The robot's white front skin must lift off for service. Take y backward from the axle and z from the floor. Styling fixes the outer middle line (y, z): −206, 341; −146, 720; −47, 1112; 64, 1293. The surface falls back by 22 at x 180, with the square of x. Side edges start at x ±143, z 170, widen by 2.2° and lap the side skins by 7. The top cover starts at y 70.4.

Leave openings for:
- a hatch, 302 wide, z 738 to 1113
- four 16 mm transducers at x ±62 and ±90, z 341
- three 13 mm lenses, 29 apart, z 1149
- speakers at x ±45, z 1190
- a scanner recess, 212 wide, z 682 to 717
- corner lamps, z 408 to 624, reaching in to x 111

Ribs bonded behind it, at z 445 to 471 and z 1122 to 1215, hold it to the frame. It bears hand pushes and, when carried, its own weight and that of the hatch and all the devices named above. 100 a year.

At 100 a year a skin over a metre tall suits vacuum forming: one cheap tool, then routing. I use 3 mm ABS, painted; forming thins the sheet, so it starts at 4 mm. The shape ends at y 70, before the body's crest, so it draws off the tool straight forward without an undercut.

All openings are cut from the front. The transducer holes are 16.2 mm and the lens windows 14. For the speakers I cut a thin arch, 7 mm high at its middle, which passes right in front of both and hides them better than a grille. The hatch opening has 9 mm corners. A fine groove crosses the chest at z 1210, and a narrow slot lies above the sill.

The weak place is beside the hatch. The strip left there is only 13 mm wide at its foot and 28 at its head, too slender to carry the lower half when the skin is lifted. If the skin is held level by its chest, about 1 kg of skin and devices hangs some 0.6 m beyond the strips' heads. That is 6 N m on two sections of 28 x 3, or 84 mm³ together: 71 MPa, and ABS yields at about 40.

So stiffeners are bonded behind it. A formed skin can't have them in one piece, so I ask their designer for them as parts of their own: on each side a strip of 5 mm ABS, on edge and 22 deep, cut to the skin's inner curve, from z 645 to 1195, so that it runs on past both corners of the hatch. Its middle lies 10 in from the skin's side edge; at the hatch's foot it then just fits between the lap and the opening, and the skin needs no change. The two stiffeners alone have 807 mm³, which brings the stress down to 7 MPa.

The model, in build123d, is of the skin alone, without the parts bonded to it:

```python
"""Front shell."""

import math
from functools import cache
from build123d import *

SPINE = [(-218, 110), (-206, 341), (-187, 531), (-146, 720), (-86, 941), (-47, 1112), (-26, 1192), (8, 1255), (64, 1293), (125, 1302),
         (186, 1288), (232, 1244), (250, 1170), (245, 1050), (226, 780), (208, 480), (188, 110)]
WHITE_HALF, TAPER = 136, 2.2  # half the white shells' width at the floor, and how they widen upward
CROWN, CROWN_AT = 22, 180  # they fall back so far at that x
SHELL = 3
GLUE = 0.1
GROOVE_D, CHEST_SEAM_Z = 1.5, 1210  # the fine seam across the chest: its cutter's diameter, and its height
SILL, FRONT_END_Y = 170, 70
HATCH_W = 302
HATCH_Z0 = 738
HATCH_Z1 = 1113
ARCH_HALF, ARCH_Z0, ARCH_Z1, ARCH_W, ARCH_END = 95, 1155, 1201, 7, 3.2  # it tapers to the cutter's width, not to a point
DOT_PITCH, DOT_Z, DOT_D = 29, 1149, 14
SCOOP_HALF = 106
SCOOP_Z0 = 684
SCOOP_Z1 = 715
SONAR_X, SONAR_Z, SONAR_D = (62, 90), 341, 16
SILL_SEAM = (192, 3.5, 182)  # length, width, height
LAMP_EDGE = [(166, 624), (128, 598), (111, 560), (112, 510), (119, 466), (134, 432), (158, 408)]
LAMP_Z = 520
X = Vector(1, 0, 0)
Y = Vector(0, 1, 0)


def polar(r, angle, u=0):
    return u + r * math.cos(math.radians(angle)), r * math.sin(math.radians(angle))


def groove(points, outward):
    """A fine seam through points of a face, as a ball cutter leaves it."""
    path = Edge.make_spline(points)
    return Solid.sweep(Face(Wire.make_circle(GROOVE_D / 2, Plane(path @ 0, x_dir=(path % 0).cross(outward).cross(path % 0), z_dir=path % 0))), path)


@cache
def stations(count=56):
    """Points at even steps along the spine, each with its inward normal."""
    line = Edge.make_spline([(0, y, z) for y, z in SPINE])
    return [(line @ (k / count), (line % (k / count)).cross(X)) for k in range(count + 1)]


def ring(spot):
    """A closed outline round the torso's side profile; spot turns a station into a point."""
    points = [spot(p, n) for p, n in stations()]
    return Wire([Edge.make_spline(points, parameters=list(range(len(points)))), Edge.make_line(points[-1], points[0])])


def edge_x(z):
    """Half the width of the white shells at that height."""
    return WHITE_HALF + z * math.tan(math.radians(TAPER))


def crown(x):
    return CROWN * (x / CROWN_AT) ** 2


@cache
def belt(under=0.0):
    """The crowned body whose front, top and back are the white shells, that far under their outside."""
    depth = lambda x: crown(x) + under * math.hypot(1, 2 * CROWN * x / CROWN_AT ** 2)
    return Solid.make_loft([ring(lambda p, n: p + n * depth(x) + Vector(x, 0, 0)) for x in (-200, 0, 200)])


def at_height(line, z):
    a, b = next((a, b) for a, b in zip(line, line[1:]) if b.Z >= z)
    return a + (b - a) * ((z - a.Z) / (b.Z - a.Z))


def on_face(x, z, rear=False):
    """The point of the white shell's outside, front or rear."""
    return at_height([p + n * crown(x) + X * x for p, n in stations(400)][::-1 if rear else 1], z)


def chest_seam():
    return [on_face((edge_x(CHEST_SEAM_Z) + 2) * k / 6, CHEST_SEAM_Z) - Y * 0.1 for k in range(-6, 7)]


def white_outline(top=1320):
    """The white shells as seen from the front."""
    with BuildSketch(Plane.XZ) as outline:
        Polygon((-edge_x(SILL), SILL), (edge_x(SILL), SILL), (edge_x(top), top), (-edge_x(top), top), align=None)
    return outline.sketch


def lamp_outline(grow=0.0):
    with BuildSketch(Plane.XZ) as outline:
        with BuildLine():
            edge = Spline(*[(x - grow, z + grow * (z - LAMP_Z) / 100) for x, z in LAMP_EDGE])
            Polyline(edge @ 1, (195, (edge @ 1).Y), (195, (edge @ 0).Y), edge @ 0)
        make_face()
    return outline.sketch


def scoop_outline(grow=0.0):
    with BuildSketch(Plane.XZ) as outline:
        with BuildLine():
            half, top = SCOOP_HALF + grow, SCOOP_Z1 + 2 + grow
            Polyline((-half, SCOOP_Z1 - 10 - grow), (-half, top), (half, top), (half, SCOOP_Z1 - 10 - grow))
            ThreePointArc((half, SCOOP_Z1 - 10 - grow), (0, SCOOP_Z0 - 2 - grow), (-half, SCOOP_Z1 - 10 - grow))
        make_face()
        fillet(outline.vertices(), 4 + grow)
    return outline.sketch


def arch_outline():
    rise = ARCH_Z1 - ARCH_Z0
    slope = 2 * math.degrees(math.atan2(rise, ARCH_HALF))
    end = lambda s, turn: (s * polar(ARCH_END / 2, turn - slope, ARCH_HALF)[0], ARCH_Z0 + polar(ARCH_END / 2, turn - slope)[1])
    with BuildSketch(Plane.XZ) as arch:
        with BuildLine():
            for k in (-1, 1):
                ThreePointArc(end(-1, 90 * k), (0, ARCH_Z1 + k * ARCH_W / 2), end(1, 90 * k))
                ThreePointArc(end(k, 90), end(k, 0), end(k, -90))
        make_face()
    return arch.sketch


def front_openings():
    """Hatch, arched sound slot, depth camera and transducers."""
    with BuildSketch(Plane.XZ) as openings:
        with Locations((0, (HATCH_Z0 + HATCH_Z1) / 2)):
            RectangleRounded(HATCH_W, HATCH_Z1 - HATCH_Z0, 9)
        add(Plane.XZ.to_local_coords(arch_outline()))
        with Locations(*[(k * DOT_PITCH, DOT_Z) for k in (-1, 0, 1)]):
            Circle(DOT_D / 2)
        with Locations(*[(s * x, SONAR_Z) for s in (-1, 1) for x in SONAR_X]):
            Circle(SONAR_D / 2 + GLUE)
    return openings.sketch


def sill_seam():
    length, width, z = SILL_SEAM
    with BuildSketch(Plane.XZ) as seam:
        with Locations((0, z)):
            SlotOverall(length, width)
    return seam.sketch


def across(sketch, y0, y1):
    """A front view drawn out between two depths."""
    return [Solid.extrude(Pos(0, y0, 0) * face, Y * (y1 - y0)) for face in sketch.faces()]


@cache
def make_front_shell():
    with BuildPart() as shell:
        add(belt())
        add(belt(SHELL), mode=Mode.SUBTRACT)
        add(across(white_outline(), -300, FRONT_END_Y), mode=Mode.INTERSECT)
        for opening in (front_openings(), sill_seam(), scoop_outline(), lamp_outline(), lamp_outline().mirror(Plane.YZ)):
            add(across(opening, -300, 30), mode=Mode.SUBTRACT)
        add(groove(chest_seam(), -Y), mode=Mode.SUBTRACT)
    return shell.part


result = make_front_shell()
```
